We need the fixed body of a 12 V linear actuator: 30,000 a year, IP67 in mud and washing, 85 x 160 mm at most. Thrust bypasses it; 13 N m of twist runs from tube to cover. Weight can be spared. x runs rearward from the rear joint, (y, z) from the screw's axis.

- Rear cover, x 0: M6 at (±30, 95.5), (±32, 23.5); 3 mm dowels (±34, -4).
- Tube 57 x 49 with a ridge 27.5 wide up to z 29, forward from x -38: M5 from inside at (±23, ±18.2), 4 mm dowels (±24.5, 0), gasket squeezed to 0.8 mm. A 40 mm ring passes through, and above it the leads of two 4 mm end sensors, which lie in the tube at (±4.5, 24).
- Motor bracket, x -32; motor 59 x 97 ahead, z 74.8, tail 22.4 mm.
- Board 124 x 58, z 36.5, front edge x -164.
- Two 16 mm plugs from above at x -154, y ±14, seated at z 58; 7.2 mm cables run back at y ±27, under a sliding lid. An M5 screw at x -152.5, y 0 clamps both plugs. A 10 mm vent membrane, IP67, covers a 5 mm hole at x -162.1, y 0.

With the thrust kept out, this body only has to hold motor, gears and wiring in place, keep them dry and pass on the twist, so walls of about 3 mm will do: 13 N m shears them by less than 1 MPa. I die cast it in zinc, which fills such walls and is kind to the mould at 30,000 a year; the weight is allowed. The cable pocket and channels open upward, so a slide in the mould can form them.

A 0.8 mm land stands round each tube screw. The tube seats on these metal to metal, so the gasket's squeeze doesn't depend on how hard the screws are pulled. The opening behind it is 41.5 mm across, to pass the 40 mm ring.

The motor's tail rests in a cast socket and the board's front edge between two lips, so neither needs a screw at that end. Each cable channel is 7.4 mm wide. Four nibs narrow it to 6.8 mm and so grip the 7.2 mm sheath. Threads, dowel holes and plug sockets are machined after casting.

CAD program (build123d, mm):

```python
"""Housing."""

import math
from functools import cache
from build123d import *

DRAFT, DEEP_DRAFT, WALL = 1, 0.55, 3  # of the castings
SLOPE = math.tan(math.radians(DRAFT))
SEAM = 0.8
LEAD_IN = 0.5  # at bores that take a seal or a bush
HALF_W, FLANK_LEAN, TOP, BOTTOM = 38, 1, 107.5, -29
CROWN, BOTTOM_CROWN = 4, 3
CORNER_R, EDGE = 16, 2
NOSE_X, CREASE_Z, NOSE_LEAN, CHIN_LEAN = -169, 44, 14, 4
STEP_X, STEP_R = -38, 7  # the face that takes the tube
BAND, BAND_DEPTH = 19, 3.5  # the bevel that runs along the tube
CHANNEL_Y = 27
CHANNEL_Z = 107.9
CHANNEL_R = 3.7
CHANNEL_WALL = 1.3
NIBS, NIB, NIB_R = (-120, -97, -37, -14), 0.6, 1.2  # ribs on each channel's inner wall, which grip the sheath
COVER_SCREWS = [(30, 95.5, 36, 50), (32, 23.5, 45, 60)]  # y, z, seat and length
BOSS_R = 5
M6_DEPTH = 18
PORT_DEPTH = 105
DOWELS, DOWEL_D, DOWEL_L = [(-34, -4), (34, -4)], 3, 12
LID_Z, LID_HALF_W, LID_FLARE, LID_R, LID_WALL, LID_GAP = 53.5, 26.5, 2.5, 10, 2, 0.3
POCKET_X, LEDGE_Z, LEDGE, DIVE_Z, DIVE_L = -144, 58, 4.5, 94, 11
CABLE_BEND, DECK_R = 29, 10  # the cables' centre line as they dive under the lid, and the corners that they pass there
TONGUE_X, TONGUE, TONGUE_Z, GROOVE_Y = -153, 2.5, (77, 94), 30
CATCH_Z, CATCH_DEPTH, CATCH_CUTTER, CATCH_W = 70, 0.9, 12, 3
CATCH_X, CATCH_Y = TONGUE_X + TONGUE / 2, LID_HALF_W + (CATCH_Z - LID_Z) * math.tan(math.radians(LID_FLARE)) + CATCH_DEPTH - CATCH_CUTTER / 2
SOCKETS, SOCKET_D = [(-154, -14), (-154, 14)], 16  # for the power and the command plug
COLLAR_H = 9
CLAMP_X = -152.5
CLAMP_DEPTH = 10.2
RAMP_X, RAMP_WALL = SOCKETS[0][0] + CABLE_BEND, CHANNEL_WALL + 0.4  # the ramps cut into the channels' floor
VENT_X, VENT_D = -162.1, 5
TUBE_W = 57
TUBE_H = 49
RIDGE_W = 27.5
RIDGE_Z = 29
PORT_Y = 23
PORT_Z = 18.2
PORTS = [(y, z) for y in (-PORT_Y, PORT_Y) for z in (-PORT_Z, PORT_Z)]
RAIL_D = 40.3
TUBE_DOWEL_Y = 24.5
TUBE_DOWEL_D = 4
TUBE_DOWELS = [(-TUBE_DOWEL_Y, 0), (TUBE_DOWEL_Y, 0)]
LAND_R, LAND_Y, LAND_Z = 4.5, 25, 22  # round the screws at both ends of the tube
REED_D = 4
REED_Y = 4.5
REED_Z = 24
SADDLE_X, SADDLE_Z, SADDLE_R = STEP_X - 0.6, RIDGE_Z + 0.5, 3.2  # where the leads climb round the housing's wall
MOTOR_PINION, FIRST_WHEEL = (1, 11, 0.2), (1, 40, -0.2)
SHAFT_Y = 11.5
SHAFT_Z = 52


def centres(a, b):
    return a[0] * (a[1] + b[1]) / 2


MOTOR_Z = SHAFT_Z + math.sqrt(centres(MOTOR_PINION, FIRST_WHEEL) ** 2 - SHAFT_Y**2)
MOTOR_L = 97
MOTOR_TAIL_D = 20
BRACKET_X = -32
BOARD_X = -102
BOARD_L = 124
BOARD_Z = 36.5
BOARD_T = 1.6
LOW = (Align.CENTER, Align.CENTER, Align.MIN)
HIGH = (Align.CENTER, Align.CENTER, Align.MAX)


def tan(degrees):
    return math.tan(math.radians(degrees))


def across(x):
    """The cross-section plane at station x: its axes are y and z."""
    return Plane.YZ.offset(x)


def cone(x0, x1, y, z, r, draft=DRAFT):
    """A boss or core from x0 to x1, of radius r at x0, that grows by the draft."""
    return Solid.make_cone(r, r + abs(x1 - x0) * tan(draft), abs(x1 - x0), Plane((x0, y, z), z_dir=(x1 - x0, 0, 0)))


def bore(x0, x1, y, z, d):
    return Solid.make_cylinder(d / 2, abs(x1 - x0), Plane((x0, y, z), z_dir=(x1 - x0, 0, 0)))


def lead_in(d):
    """A 30 degree lead-in at the mouth of a bore, which lies at z = 0 and opens upward."""
    return Cone(d / 2, d / 2 + LEAD_IN, LEAD_IN / tan(30), align=HIGH, mode=Mode.PRIVATE)


def housing_flank(crown):
    """Side view of the housing: crown is 0 at the flanks and 1 in the middle."""
    top, bottom, nose = TOP + CROWN * crown, BOTTOM - BOTTOM_CROWN * crown, NOSE_X - CROWN * crown
    brow_x = nose + (top + nose * SLOPE - CREASE_Z) * tan(NOSE_LEAN)
    chin_x = nose + (CREASE_Z - bottom) * tan(CHIN_LEAN)
    with BuildSketch() as flank:
        Polygon((10, bottom - 10 * SLOPE), (10, top + 10 * SLOPE), (brow_x, top + brow_x * SLOPE), (nose, CREASE_Z), (chin_x, bottom - chin_x * SLOPE), align=None)
        fillet(flank.vertices().sort_by(Axis.Y)[-2], CORNER_R)
    return flank.sketch


def flank_plane(reach, inset):
    """The flank that faces -y: drafted towards x = reach, and leaning in at the top."""
    draft = math.copysign(SLOPE, reach)
    return Plane((0, inset - HALF_W, 0), x_dir=(1, draft, 0), z_dir=(draft, -1, tan(FLANK_LEAN)))


@cache
def barrel(flank, reach, inset=0):
    """The crowned body over a side view, from the joint towards x = reach."""
    near = flank_plane(reach, inset)
    with BuildPart() as body:
        for y, crown in ((-HALF_W - 1, 0), (0, 1), (HALF_W + 1, 0)):
            with BuildSketch(Plane.XZ.offset(y)):
                add(flank(crown))
                if inset:
                    offset(amount=-inset, kind=Kind.INTERSECTION)
        loft()
        for side in (near, Plane(-near.origin, z_dir=(near.z_dir.X, -near.z_dir.Y, near.z_dir.Z)), Plane((0, 0, 0), z_dir=(-reach, 0, 0))):
            split(bisect_by=side, keep=Keep.BOTTOM)
        sides = body.faces().filter_by(GeomType.PLANE).sort_by(Axis.Y)
        chamfer([e for side in (sides[0], sides[-1]) for e in side.edges() if abs(e.center().X) > 0.1], EDGE - inset / 2)
    return body.part


def flank_bevels(inset=0):
    """What the bevel along the tube takes off both flanks."""
    flank = flank_plane(NOSE_X, inset)
    with BuildPart() as bevels:
        for depth in (-0.25, 1.25):
            grow = BAND * (1 - depth)
            with BuildSketch(flank.offset(-depth * BAND_DEPTH)) as band:
                with Locations((STEP_X + grow, TUBE_H / 2 + 0.5 + grow)):
                    Rectangle(200 + grow, 80 + grow, align=Align.MAX)
                fillet(band.vertices().sort_by(lambda v: v.X + v.Y)[-1], STEP_R + grow)
        loft()
        mirror(about=Plane.XZ)
    return bevels.part


def channels(reach, grow=0):
    """The two cable channels as drawn along x, whose floors follow the top from the joint to x = reach."""
    widen = abs(reach) * tan(DEEP_DRAFT)
    with BuildPart() as both:
        for x, z, r in ((-math.copysign(1, reach), CHANNEL_Z, CHANNEL_R), (reach, CHANNEL_Z - abs(reach) * SLOPE + widen, CHANNEL_R + widen)):
            with BuildSketch(across(x)):
                with Locations(Location((CHANNEL_Y, z), 90)):
                    Circle(r + grow)
        loft()
        mirror(about=Plane.XZ)
    return both.part


def channel_z(x):
    return CHANNEL_Z - abs(x) * SLOPE


def cable_ways():
    """The housing's channels, drawn upward: each has four nibs, and ends in a ramp down to the pocket."""
    start = Plane((1, CHANNEL_Y, CHANNEL_Z + SLOPE), x_dir=(0, 1, 0), z_dir=(1, 0, SLOPE))
    inner = CHANNEL_Y - CHANNEL_R
    with BuildPart() as dive:
        with BuildSketch(Plane.XY.offset(DIVE_Z)):
            with Locations((POCKET_X + DIVE_L, inner - DECK_R)):
                Rectangle(DIVE_L + 1, DECK_R + 2 * CHANNEL_R - 0.2, align=(Align.MAX, Align.MIN))
        extrude(amount=20, taper=-2)
        with Locations((POCKET_X + DECK_R - 0.8, inner - DECK_R, DIVE_Z)):
            Cone(DECK_R + 0.2, DECK_R - 0.5, 20, align=LOW, mode=Mode.SUBTRACT)
    with BuildPart() as ways:
        with BuildSketch(start):
            with BuildLine():
                floor = CenterArc((0, 0), CHANNEL_R, 182, 176)
                Polyline(floor @ 0, floor @ 0 - 7 * (floor % 0), floor @ 1 + 7 * (floor % 1), floor @ 1)
            make_face()
        with BuildLine(Plane.XZ.offset(-CHANNEL_Y)):
            Line((1, CHANNEL_Z + SLOPE), (RAMP_X, channel_z(RAMP_X)))
            JernArc((RAMP_X, channel_z(RAMP_X)), (-1, -SLOPE), CABLE_BEND, 20)
        sweep()
        add(dive.part)
        with Locations(*[(x, inner + NIB - NIB_R, channel_z(x)) for x in NIBS]):
            Cone(NIB_R + 0.15, NIB_R - 0.15, 2 * CHANNEL_R, mode=Mode.SUBTRACT)
        mirror(about=Plane.XZ)
    return ways.part


def joint_bosses():
    """y, z and radius of the bosses that stand inside the wall at the joint."""
    return [(side * y, z, BOSS_R) for y, z, _, _ in COVER_SCREWS for side in (-1, 1)] + [(y, z, DOWEL_D - 0.1) for y, z in DOWELS]


def screw_ports():
    """The upper screws' bosses run the housing's whole length, so they are cored from the side."""
    y, z, *_ = COVER_SCREWS[0]
    with BuildPart() as ports:
        with BuildSketch(across(0)):
            with Locations((y, z)):
                Polygon((1, 0.6), (-4.8, 0.6), (-4.8, -2), (-2, -4.8), (11, -4.8), (11, 20), (-3, 20), (-3, 9.5), (1, 6.5), align=None)
        extrude(amount=NOSE_X, dir=(1, 0, 0), taper=-DEEP_DRAFT)
        add(cone(0, -PORT_DEPTH, y, z, 2.4, -DEEP_DRAFT), mode=Mode.SUBTRACT)
        mirror(about=Plane.XZ)
    return ports.part


def over_tube(grow=0):
    """The room that the housing leaves for the tube."""
    shoulder, ridge = TUBE_H / 2 + 0.4 + grow, RIDGE_Z + 0.4 + grow
    with BuildPart() as room:
        with BuildSketch(across(STEP_X + grow)):
            with Locations((0, shoulder)):
                Rectangle(4 * HALF_W, 3 * TUBE_H, align=(Align.CENTER, Align.MAX))
                Rectangle(RIDGE_W + 1 + 2 * grow, 2 * (ridge - shoulder))
        extrude(amount=NOSE_X, taper=-DRAFT)
    return room.part


def lid_outline(gap=0):
    high = TOP + 10
    with BuildSketch() as outline:
        foot, head = LID_HALF_W - gap, LID_HALF_W - gap + (high - LID_Z) * tan(LID_FLARE)
        Polygon((-foot, LID_Z + gap), (foot, LID_Z + gap), (head, high), (-head, high), align=None)
        fillet(outline.vertices().group_by(Axis.Y)[0], LID_R - gap)
    return outline.sketch


def cable_pocket(grow=0):
    """The pocket under the lid, open to the top and the front."""
    with BuildPart() as pocket:
        with BuildSketch(across(NOSE_X - 10)):
            add(lid_outline(-grow))
        extrude(amount=50)
        floor = Plane((POCKET_X + grow - 0.5, 0, LEDGE_Z), z_dir=(-1, 0, tan(0.6)))
        split(bisect_by=floor)
    return pocket.part


def nut_opening():
    """The way through the housing's front wall and the bracket for the guide ring and the sensors."""
    with BuildSketch() as opening:
        Circle(RAIL_D / 2 + 0.6)
        with Locations((0, REED_Z - 5.5)):
            RectangleRounded(2 * REED_Y + REED_D + 1, 16, 2)
    return opening.sketch


def lands(x, way):
    """Pads round the four screws, on which the tube sits metal to metal inside its gasket."""
    with BuildPart() as pads:
        with BuildSketch(across(x)):
            with Locations(*PORTS):
                Circle(LAND_R)
                Circle(3, mode=Mode.SUBTRACT)
            Rectangle(2 * LAND_Y, 2 * LAND_Z, mode=Mode.INTERSECT)
        extrude(amount=way * SEAM, taper=3)
    return pads.part


@cache
def housing_room(wall=WALL):
    with BuildPart() as room:
        add(barrel(housing_flank, NOSE_X - 10, wall))
        add(flank_bevels(wall), mode=Mode.SUBTRACT)
        add(over_tube(wall), mode=Mode.SUBTRACT)
        with BuildSketch(across(POCKET_X + wall)):  # round the cable pocket and its grooves
            add(lid_outline(-wall / 2))
            with Locations((0, CATCH_Z - CATCH_W / 2 - wall)):
                Rectangle(3 * HALF_W, TOP, align=(Align.CENTER, Align.MIN))
        extrude(amount=-40, taper=-DEEP_DRAFT, mode=Mode.SUBTRACT)
        with BuildSketch(across(SOCKETS[0][0] - SOCKET_D / 2 + wall)):  # the power header's way in under the ledge
            with Locations((SOCKETS[0][1] - 1, LEDGE_Z - LEDGE + WALL - wall)):
                RectangleRounded(SOCKET_D + 1 + 2 * (WALL - wall), 6, 1, align=(Align.CENTER, Align.MAX))
        extrude(amount=20, taper=-DRAFT)
        with BuildSketch(across(POCKET_X + DIVE_L + wall)):  # behind where the cables dive
            with Locations((-CHANNEL_Y - 8, DIVE_Z - wall), (CHANNEL_Y + 8, DIVE_Z - wall)):
                Rectangle(30 + 2 * wall, 30, align=(Align.CENTER, Align.MIN))
        extrude(amount=-DIVE_L - 4, taper=-2, mode=Mode.SUBTRACT)
    return room.part


def housing_casting():
    inner_wall_x = STEP_X + WALL
    with BuildPart() as room:
        add(housing_room())
        add(channels(NOSE_X, RAMP_WALL), mode=Mode.SUBTRACT)
        add(screw_ports(), mode=Mode.SUBTRACT)
        add([cone(0, NOSE_X, y, z, r, DEEP_DRAFT) for y, z, r in joint_bosses() if z < TUBE_H], mode=Mode.SUBTRACT)
        add([cone(BRACKET_X, inner_wall_x - 1, y, z, 5, 3) for y, z in PORTS + TUBE_DOWELS], mode=Mode.SUBTRACT)  # pads under the bracket
        tail_x = BRACKET_X - MOTOR_L - 1
        add(cone(tail_x, POCKET_X + 1, 0, MOTOR_Z, MOTOR_TAIL_D / 2 + 4, 2) - cone(tail_x, POCKET_X + WALL, 0, MOTOR_Z, MOTOR_TAIL_D / 2 + 1.65, -1.5), mode=Mode.SUBTRACT)  # socket for the motor's tail
        with BuildSketch(across(BOARD_X - BOARD_L / 2 + 3)):  # lips that hold the board's front edge
            with Locations((0, BOARD_Z - 2.1), (0, BOARD_Z + BOARD_T + 2.1)):
                Rectangle(40, 3.6)
        extrude(amount=-10.5, taper=-2, mode=Mode.SUBTRACT)
    with BuildPart() as pocket:
        add(cable_pocket())
        with BuildPart(mode=Mode.SUBTRACT):  # the lid's lower edge lies on a land
            add(barrel(housing_flank, NOSE_X - 10, LID_WALL + LID_GAP))
            split(bisect_by=Plane.XY.offset(LEDGE_Z), keep=Keep.BOTTOM)
        with BuildSketch(Plane.XY.offset(TONGUE_Z[0] - 1)):  # grooves for the lid's tongues
            with Locations((TONGUE_X + TONGUE / 2, 0)):
                Rectangle(TONGUE + 0.4, 2 * GROOVE_Y)
        extrude(amount=TOP - LEDGE_Z, taper=-0.6)
        with BuildSketch(Plane.XY.offset(TONGUE_Z[1] + 2)):  # and their mouths
            with Locations((TONGUE_X + TONGUE / 2, 0)):
                Rectangle(TONGUE + 0.4, 2 * GROOVE_Y - 3)
        extrude(amount=12, taper=-10)
        with Locations((CLAMP_X, 0, LEDGE_Z)):  # boss for the plugs' screw
            Cone(4.5, 4.25, COLLAR_H, align=LOW, mode=Mode.SUBTRACT)
    with BuildPart() as housing:
        add(barrel(housing_flank, NOSE_X - 10))
        add(flank_bevels(), mode=Mode.SUBTRACT)
        with BuildPart(mode=Mode.SUBTRACT):
            add(over_tube())
            for side in (-1, 1):  # the flanks run round into the step
                with BuildSketch(Plane.XZ.offset(side * (TUBE_W / 2 + 1))) as corner:
                    with Locations((STEP_X + 1, TUBE_H / 2 + 2)):
                        Rectangle(STEP_R + 1, STEP_R + 1.5, align=Align.MAX)
                    with Locations((STEP_X - STEP_R, TUBE_H / 2 + 0.5 - STEP_R)):
                        Circle(STEP_R + 0.05, mode=Mode.SUBTRACT)
                extrude(amount=side * 12, mode=Mode.SUBTRACT)
        add(cable_ways(), mode=Mode.SUBTRACT)
        add(pocket.part, mode=Mode.SUBTRACT)
        add(room.part, mode=Mode.SUBTRACT)
        with BuildSketch(across(STEP_X)):
            add(nut_opening())
        extrude(amount=BRACKET_X - STEP_X, taper=-2, mode=Mode.SUBTRACT)
        with BuildSketch(Plane.XZ):  # a round saddle for the sensors' leads
            with Locations((SADDLE_X, SADDLE_Z)):
                Rectangle(2 * WALL, 2 * SADDLE_R - 0.2, align=(Align.MIN, Align.CENTER))
                Circle(SADDLE_R, mode=Mode.SUBTRACT)
        extrude(amount=REED_Y + REED_D / 2, both=True, mode=Mode.SUBTRACT)
        add([cone(STEP_X, BRACKET_X, y, z, 2.7, 2) for y, z in PORTS], mode=Mode.SUBTRACT)
        add(lands(STEP_X, -1))
        add([cone(0, inner_wall_x + 1, y, z, 2.4, -1.7) for y, z, _ in joint_bosses() if 0 < z < TUBE_H], mode=Mode.SUBTRACT)
    return housing.part


with BuildPart() as housing:
    add(housing_casting())
    add([bore(0, -M6_DEPTH, side * y, z, 6) for y, z, _, _ in COVER_SCREWS for side in (-1, 1)], mode=Mode.SUBTRACT)
    add([bore(-M6_DEPTH, -M6_DEPTH - 4, side * y, z, 5) for y, z, _, _ in COVER_SCREWS for side in (-1, 1)], mode=Mode.SUBTRACT)
    add([bore(0, -DOWEL_L / 2 - 1, y, z, DOWEL_D) for y, z in DOWELS], mode=Mode.SUBTRACT)
    add([bore(BRACKET_X, STEP_X, y, z, TUBE_DOWEL_D) for y, z in TUBE_DOWELS], mode=Mode.SUBTRACT)
    with Locations(*[(x, y, LEDGE_Z) for x, y in SOCKETS]):
        Cylinder(SOCKET_D / 2, LEDGE + 2, align=HIGH, mode=Mode.SUBTRACT)
    add([Pos(x, y, LEDGE_Z) * lead_in(SOCKET_D) for x, y in SOCKETS], mode=Mode.SUBTRACT)
    with Locations((CLAMP_X, 0, LEDGE_Z + COLLAR_H)):
        Cylinder(2.5, CLAMP_DEPTH, align=HIGH, mode=Mode.SUBTRACT)  # M5
        Cylinder(2.1, CLAMP_DEPTH + 1.3, align=HIGH, mode=Mode.SUBTRACT)
    with Locations((VENT_X, 0, LEDGE_Z)):
        Cylinder(VENT_D / 2, LEDGE + 2, align=HIGH, mode=Mode.SUBTRACT)
    with BuildSketch(Plane.XY.offset(CATCH_Z)):  # catches for the lid's detents
        with Locations((CATCH_X, 0)):
            SlotCenterToCenter(2 * CATCH_Y, CATCH_CUTTER, rotation=90)
    extrude(amount=CATCH_W / 2, both=True, mode=Mode.SUBTRACT)

result = housing.part
```
